Each leg of a dog bed ends in a bare aluminium tube, which would scratch floors and slide. Design the foot that closes it.

The datum is the leg's lower end. The tube is 25 mm outside and 22 mm inside. A 12 mm hub stands in its middle on three spokes 1.8 mm thick, which leave three equal open cells running up the leg, their corners rounded to a 1.8 mm radius. A 5 mm port runs up the hub, and rainwater in it must get out. The floor is 2.5 mm below the leg.

A dog near the corner puts 500 N on one leg, and dragging adds 125 N sideways. The foot must stay on when the bed is lifted, and go in by hand or with a light press, without glue. The production rate is 80,000 a year.

A soft part that grips by its own squeeze needs no fastener, so I mould it in TPE.

The pad is 2.5 mm thick and 25 mm across, and covers the whole end of the leg: wall, spokes and hub. That end measures about 240 mm², so 500 N gives 2.1 MPa. Resting on the tube's wall alone, the load would sit on less than half that area and could cut in.

Three lugs, 12 mm long, enter the cells. They are 0.3 mm oversize on each side against the wall and hub. Their 1.6 mm walls are hollow, so they can squash as they go in. They stand clear of the spokes, and a 0.8 mm chamfer starts them. Without barbs they draw straight out of the mould, so the grip is friction only, and its pull-off force needs a test.

A 3 mm hole through the pad drains the port.

The part in CadQuery (millimetres):

```python
"""Foot. z = 0 is the floor; the leg's lower end, the brief's datum, is at z = FOOT_T."""

import cadquery as cq

LEAD_IN = 0.8
LEG_D, FOOT_T, FOOT_R = 25, 2.5, 0.5
LEG_WALL = 1.5
SPOKES = 3
HUB_D = 12
CELL_R = 1.8
LUG_L, LUG_WALL, LUG_GAP, DRAIN_D = 12, 1.6, 4.5, 3
LUG_GRIP = 0.3  # a side: the foot's lugs are squeezed between the leg's wall and hub
LEG_BORE = LEG_D - 2 * LEG_WALL


def leg_cells(spoke, grow):
    """The hollows between the leg's wall, hub and spokes, grown on every side."""
    return (
        cq.Sketch()
        .circle(LEG_BORE / 2 + grow)
        .circle(HUB_D / 2 - grow, mode="s")
        .parray(LEG_BORE / 4, 0, 360, SPOKES)
        .rect(LEG_BORE / 2 + 1, spoke - 2 * grow, mode="s")
        .reset()
        .vertices()
        .fillet(CELL_R + grow)
    )


# the pad covers the leg's whole end: wall, spokes and hub
pad = (
    cq.Workplane("XY")
    .circle(LEG_D / 2)
    .extrude(FOOT_T)
    .faces("<Z")
    .edges()
    .fillet(FOOT_R)
    .faces(">Z")
    .workplane()
    .hole(DRAIN_D)  # drains the screw port
)

# a hollow lug for each cell, without undercuts
top = cq.Workplane("XY", origin=(0, 0, FOOT_T))
hollows = top.placeSketch(leg_cells(LUG_GAP, LUG_GRIP - LUG_WALL)).extrude(LUG_L)
lugs = (
    top.placeSketch(leg_cells(LUG_GAP, LUG_GRIP))
    .extrude(LUG_L)
    .faces(">Z")
    .edges()
    .chamfer(LEAD_IN)
    .cut(hollows)
)

result = pad.union(lugs)
```
